- Closes the rear of a motor frame, carries the floating rear bearing, and locates the encoder and its cover.
- Datum: the frame's rear face; "in" is toward the motor. Places are measured from the shaft's axis and seen from the motor, with x to the right and y up.
- Frame: 160 mm bore with a 2 mm O-ring, outline 178 x 176. M8 x 30 screws at (-79.5, 44.5) and its quarter turns; dowel of 4 at (-44.5, 79.5), 3 proud.
- Bearing 62 x 16, from 2 to 18 mm in, with a wave spring of 61.5 x 52.5 behind it in 3 mm of room. Load 960 N radial, 165 N from the spring.
- Shaft neck of 20 mm passes through.
- Terminal screws at radius 61 near the top (60°, 90°, 120°) reach to 6.2 mm in. They are live, at 200 V.
- Outside: encoder holder on a 62 mm pilot, seated 13 mm out, three M3 at radius 34 (90°, 210°, 330°). Cover of 77 mm bore with O-ring, seated 7 mm out, four M4 at radius 51 (45° and its quarter turns).
- Wash-down; 3,000 a year.

Seats on both sides of one thin plate, 3,000 times a year, suit a pressure die casting in A380. The seats and joint faces are machined, from 0.6 mm of stock, and the screw holes drilled.

The plate is 7 mm thick, cored to a 4 mm floor between ribs of 2.5 mm, which carry the bearing's load from the hub to the rim. There would be eight ribs; the top one is left out, because it would end 0.2 mm from a live terminal screw. The floor there is 9.2 mm from the screws.

The bearing bore is 62.00 to 62.03, so the outer ring can slide as the frame warms. Behind it a ledge carries the spring. Four bosses, 12 mm high from the joint, stand under the M8 heads. Shaft hole 21, so the neck clears by 0.5.

The holder's 62 mm bore and the cover's 77 mm pilot are turned on one collar. The bearing bore is turned first, from the other side, and the part is then held by it while the collar is turned, which keeps the encoder on the shaft's axis. All small threads are blind.

The part in build123d (millimetres):

```python
"""Rear bracket."""

import math
from build123d import *

LEAD_IN = 0.5
REGISTER_PLAY = 0.08
BEARING_PLAY = 0.02
STOCK = 0.6
DRAFT, CORE_DRAFT = 1.5, 3
CAST_FILLET, STOCK_FILLET = 1.5, 0.8
PITCH = {3: 0.5, 4: 0.7, 5: 0.8, 6: 1, 8: 1.25, 12: 1.75}
CLEARANCE = {3: 3.4, 4: 4.5, 5: 5.5, 8: 9}
GROOVE_W = 2.7
GROOVE_DEPTH = 1.5
GROOVE_AT = 3
FLANGE = 180
FLANGE_T = 18
PAD_T = 2
REGISTER_L = 6.5
HOUSING_X, HOUSING_L = -FLANGE_T - PAD_T, 154
SIDE_Y, SIDE_HALF, TOP_Z, TOP_HALF, BARREL_R = 89, 53, 88, 55, 86
STATOR_D = 160
FRAME_SCREW_AT = (-79.5, 44.5)
DOWEL_AT = (-44.5, 79.5)
DOWEL_OUT = 3
DOWEL_HOLE = 4.5
BRACKET_X, BRACKET_T, BRACKET_WALL = HOUSING_X - HOUSING_L, 7, 4
BOSS_H, BOSS_L, BOSS_W, BOSS_RAMP = 12, 19, 15.5, 6
BOSS_CORE_AT, BOSS_CORE_D, BOSS_CORE_DEPTH = (-79.5, 35), 6, 5.5  # thins the ramp from inside
BRACKET_RIBS, BRACKET_RIB_T, BRACKET_RIB_Z, BRACKET_POCKET_OUT = 8, 2.5, 6, 75.5  # the top one is left out, for the phase terminals
REAR_HUB_R, SHAFT_HOLE_D = 36, 21
COVER_BORE, COVER_PILOT_L, COVER_SEAT_R, HOLDER_PILOT_D = 77, 6, 57, 62
LUG_R = 51
COVER_THREAD = 9.5
REAR_BEARING, REAR_BEARING_X = (30, 62, 16, 40.4, 54), -156  # 6206, floats
REAR_SEAT_D = REAR_BEARING[1] + BEARING_PLAY
SPRING_IN = 52.5
SPRING_ROOM = 3
HOLDER_SCREW_R = 34
HOLDER_THREAD = 6
ON_FACE = (Align.CENTER, Align.CENTER, Align.MIN)
UNDER_FACE = (Align.CENTER, Align.CENTER, Align.MAX)
FLIP = Rot(180, 0, 0)


def spun(x, y, angle):
    a = math.radians(angle)
    return x * math.cos(a) - y * math.sin(a), x * math.sin(a) + y * math.cos(a)


def lean(depth, angle):
    return depth * math.tan(math.radians(angle))


FRAME_SCREWS = [spun(*FRAME_SCREW_AT, 90 * k) for k in range(4)]
BOSS_CORES = [spun(*BOSS_CORE_AT, 90 * k) for k in range(4)]
COVER_SCREWS = [spun(LUG_R, 0, 45 + 90 * k) for k in range(4)]
HOLDER_SCREWS = [spun(HOLDER_SCREW_R, 0, 90 + 120 * k) for k in range(3)]


def profile(*points):
    """Half the section of a round piece, from (radius, z) corners."""
    with BuildSketch(Plane.XZ) as section:
        with BuildLine():
            Polyline(*points, close=True)
        make_face()
    return section.sketch


def rings(part, *places):
    """The round edges about the axis at these (radius, z), give or take the draft."""
    return part.edges().filter_by(GeomType.CIRCLE).filter_by(lambda edge: any(abs(edge.radius - r) < 0.7 and abs(edge.arc_center.Z - z) < 0.01 for r, z in places))


def drilled_depth(d, thread):
    return thread + 1.5 * PITCH[d] + 0.05


def tapped(d, thread):
    """A blind tapped hole under z = 0, with its chamfer."""
    r, core, floor = d / 2, round(d - PITCH[d] + 0.01, 1) / 2, drilled_depth(d, thread)
    with BuildPart() as hole:
        revolve(profile((0, 0), (r + 0.3, 0), (r, -0.3), (r, -thread), (core, -thread), (core, -floor), (0, -floor)), Axis.Z)
    return hole.part


def register(d, face, way, length):
    """Corners of a pilot of diameter d with its O-ring groove, from the joint face to its chamfered end."""
    r, root = (d - REGISTER_PLAY) / 2, d / 2 - GROOVE_DEPTH
    near, far = GROOVE_AT - GROOVE_W / 2, GROOVE_AT + GROOVE_W / 2
    return [(x, face + way * z) for x, z in ((r, 0), (r, near), (root, near), (root, far), (r, far), (r, length - LEAD_IN), (r - LEAD_IN, length))]


def pockets(inner, outer, ribs, rib_t, bosses, boss_r, depth, left_out=None):
    """A ring of cored pockets between radial ribs and screw bosses, from z = 0 up to their floors. left_out: the angle of a rib that is missing."""
    slope = lean(depth, CORE_DRAFT)
    with BuildPart() as rib:
        with BuildSketch(Plane.YZ):
            Polygon((-rib_t / 2, 0), (rib_t / 2, 0), (rib_t / 2 + slope, depth), (-rib_t / 2 - slope, depth), align=None)
        extrude(amount=2 * outer)
    with BuildPart() as cores:
        revolve(profile((inner, 0), (outer, 0), (outer - slope, depth), (inner + slope, depth)), Axis.Z)
        with Locations(*[Rot(0, 0, angle) for angle in range(90, 450, 360 // ribs) if angle != left_out]):
            add(rib.part, mode=Mode.SUBTRACT)
        with Locations(*bosses):
            Cone(boss_r, boss_r + slope, depth, align=ON_FACE, mode=Mode.SUBTRACT)
        fillet(cores.edges().filter_by(lambda edge: edge.bounding_box().size.Z > depth / 2), CAST_FILLET)
        fillet(cores.edges().group_by(Axis.Z)[-1], 1)
    return cores.part


REAR_HUB_Z = REAR_BEARING_X - BRACKET_X
SPRING_SEAT_Z = REAR_HUB_Z - REAR_BEARING[2] - SPRING_ROOM
BRACKET_FLOOR = BRACKET_WALL - BRACKET_T
COVER_PILOT_Z = -BRACKET_T - COVER_PILOT_L


def bracket_casting():
    """The rear bracket as cast; z = 0 lies on the housing, and the bearing hub stands on +z."""
    seat, ring, pilot = REAR_SEAT_D / 2 - STOCK, STATOR_D / 2 + STOCK, COVER_BORE / 2 + STOCK
    hub_end, ring_end, pilot_end, back = REAR_HUB_Z + STOCK, REGISTER_L + STOCK, COVER_PILOT_Z - STOCK, -BRACKET_T - STOCK
    parting = Plane.XY.offset(STOCK)
    with BuildPart() as casting:
        for arm in ((SIDE_Y, SIDE_HALF), (TOP_HALF, TOP_Z)):
            with BuildSketch(parting):
                RectangleRounded(2 * arm[0], 2 * arm[1], 1)
            extrude(amount=-BRACKET_T - STOCK, taper=DRAFT)
        with BuildSketch(parting):
            Circle(BARREL_R)
        extrude(amount=-BRACKET_T - STOCK, taper=DRAFT)
        # screw bosses, flush with a corner of each arm
        for turn, (out, along) in zip(range(0, 360, 90), 2 * ((SIDE_Y, SIDE_HALF), (TOP_Z, TOP_HALF))):
            for z, ramp in ((-BRACKET_T, BOSS_RAMP), (-BOSS_H, 0)):
                inset = lean(STOCK - z, DRAFT)
                with BuildSketch(Plane.XY.offset(z).rotated((0, 0, turn))):
                    with Locations((inset - out, along - inset)):
                        RectangleRounded(BOSS_L - 2 * inset, along - SIDE_HALF + BOSS_W + ramp, 1 - inset, align=(Align.MIN, Align.MAX))
            loft()
        revolve(profile((0, 0), (ring + 0.3, 0), (ring, ring_end), (BRACKET_POCKET_OUT + 0.4, ring_end), (BRACKET_POCKET_OUT, BRACKET_RIB_Z), (REAR_HUB_R - 0.5, BRACKET_RIB_Z),
                        (REAR_HUB_R - 1, hub_end), (0, hub_end)), Axis.Z)
        revolve(profile((HOLDER_PILOT_D / 2 - 1, back), (HOLDER_PILOT_D / 2 - STOCK, pilot_end), (pilot, pilot_end), (pilot + 0.3, back), (COVER_SEAT_R - 1, back),
                        (COVER_SEAT_R, -BRACKET_T), (0, -BRACKET_T), (0, back)), Axis.Z)
        revolve(profile((0, hub_end), (seat + 0.2, hub_end), (seat - 0.6, SPRING_SEAT_Z + STOCK), (SPRING_IN / 2 - 2 - STOCK, SPRING_SEAT_Z + STOCK),
                        (SPRING_IN / 2 - 3, BRACKET_FLOOR + STOCK), (0, BRACKET_FLOOR + STOCK)), Axis.Z, mode=Mode.SUBTRACT)
        fillet(rings(casting, (ring, STOCK), (pilot, back), (HOLDER_PILOT_D / 2 - 1, back), (seat, SPRING_SEAT_Z + STOCK), (SPRING_IN / 2 - 3, BRACKET_FLOOR + STOCK)), STOCK_FILLET)
        with Locations(Pos(0, 0, BRACKET_RIB_Z) * FLIP):
            add(pockets(REAR_HUB_R, BRACKET_POCKET_OUT - 0.5, BRACKET_RIBS, BRACKET_RIB_T, COVER_SCREWS, 4.5, BRACKET_RIB_Z - BRACKET_FLOOR, left_out=270), mode=Mode.SUBTRACT)
        with Locations(*[(x, y, -BOSS_H) for x, y in FRAME_SCREWS]):  # cored, and drilled to size
            Cone(CLEARANCE[8] / 2 - 0.3, CLEARANCE[8] / 2 - 0.3 - lean(BOSS_H, CORE_DRAFT), BOSS_H + STOCK, align=ON_FACE, mode=Mode.SUBTRACT)
        with Locations(*[(x, y, STOCK) for x, y in BOSS_CORES]):
            Cone(BOSS_CORE_D / 2 - lean(BOSS_CORE_DEPTH, 2 * CORE_DRAFT), BOSS_CORE_D / 2, BOSS_CORE_DEPTH + STOCK, align=UNDER_FACE, mode=Mode.SUBTRACT)
    return casting.part


seat, pilot, room = REAR_SEAT_D / 2, HOLDER_PILOT_D / 2, SPRING_IN / 2 - 2
with BuildPart() as bracket:
    add(bracket_casting())
    # register, bearing seat and shaft hole, then the seats of the encoder and its cover
    revolve(profile((0, 30), (FLANGE, 30), (FLANGE, 0), *register(STATOR_D, 0, 1, REGISTER_L), (LUG_R, REGISTER_L), (LUG_R, REAR_HUB_Z), (seat + LEAD_IN, REAR_HUB_Z),
                    (seat, REAR_HUB_Z - LEAD_IN), (seat, SPRING_SEAT_Z), (room, SPRING_SEAT_Z), (room, BRACKET_FLOOR), (SHAFT_HOLE_D / 2, BRACKET_FLOOR),
                    (SHAFT_HOLE_D / 2, -BRACKET_T), (pilot, -BRACKET_T), (pilot, COVER_PILOT_Z + LEAD_IN), (pilot + LEAD_IN, COVER_PILOT_Z),
                    *register(COVER_BORE, -BRACKET_T, -1, COVER_PILOT_L)[::-1], (COVER_SEAT_R + 1, -BRACKET_T), (COVER_SEAT_R + 1, -20), (0, -20)), Axis.Z, mode=Mode.SUBTRACT)
    with Locations(*FRAME_SCREWS):
        Hole(CLEARANCE[8] / 2)
    with Locations(DOWEL_AT):
        CounterSinkHole(DOWEL_HOLE / 2, DOWEL_HOLE / 2 + 0.3, DOWEL_OUT + 0.5, 90)
    with Locations(*[Pos(x, y, -BRACKET_T) * FLIP for x, y in COVER_SCREWS]):
        add(tapped(4, COVER_THREAD), mode=Mode.SUBTRACT)
    with Locations(*[Pos(x, y, COVER_PILOT_Z) * FLIP for x, y in HOLDER_SCREWS]):
        add(tapped(3, HOLDER_THREAD), mode=Mode.SUBTRACT)

result = bracket.part
```
